A small antenna on a museum model is turned by hand, 90° each way, and must then stay where it is left. Its painted nylon stand has a round base of 54 mm and turns about an M5 bolt on a painted nylon deck. A spring presses the two together with 195 N. A fixed peg of 8 mm diameter rises 5 mm from the deck, 19 mm from the bolt's axis, and runs in a groove in the stand to end the turn. Provide what goes between the two faces: it should give at least 0.3 N m of smooth friction and save both faces from wear. Four are needed a year.

Two nylon faces would scuff each other, so a separate slip layer goes between them. Acetal slides smoothly without grease and hardly creeps at this pressure, under 0.2 MPa. It is laser-cut from 1.5 mm sheet.

The disc is as wide as the stand's base, 54 mm, because friction grows with radius. The mean radius is about 18 mm, so with a coefficient of 0.15 it holds 195 × 0.15 × 18 = 530 N mm, or 0.53 N m.

The bolt passes a 5.5 mm hole. The deck's peg passes a second hole of 9.2 mm, 19 mm out, and so keeps the disc from turning. All the sliding then happens on the stand's side. The peg still stands 3.5 mm above the disc to run in the groove, and 3.4 mm of acetal remains between its hole and the rim.

The model, in CadQuery:

```python
"""Friction disc. The stand turns on it; the deck's stop peg keeps it still"""

import cadquery as cq

FRICTION_DISC_T = 1.5
STOP_R = 19
STOP_D = 8
STAND_DISC_D = 54
STOP_PLAY = 0.6
CLEAR = {2.9: 3.2, 3: 3.4, 4: 4.5, 5: 5.5, 6: 6.6, 8: 8.5}

result = (
    cq.Workplane("XY")
    .circle(STAND_DISC_D / 2)
    .circle(CLEAR[5] / 2)
    .moveTo(STOP_R, 0)
    .circle(STOP_D / 2 + STOP_PLAY)
    .extrude(FRICTION_DISC_T)
)
```
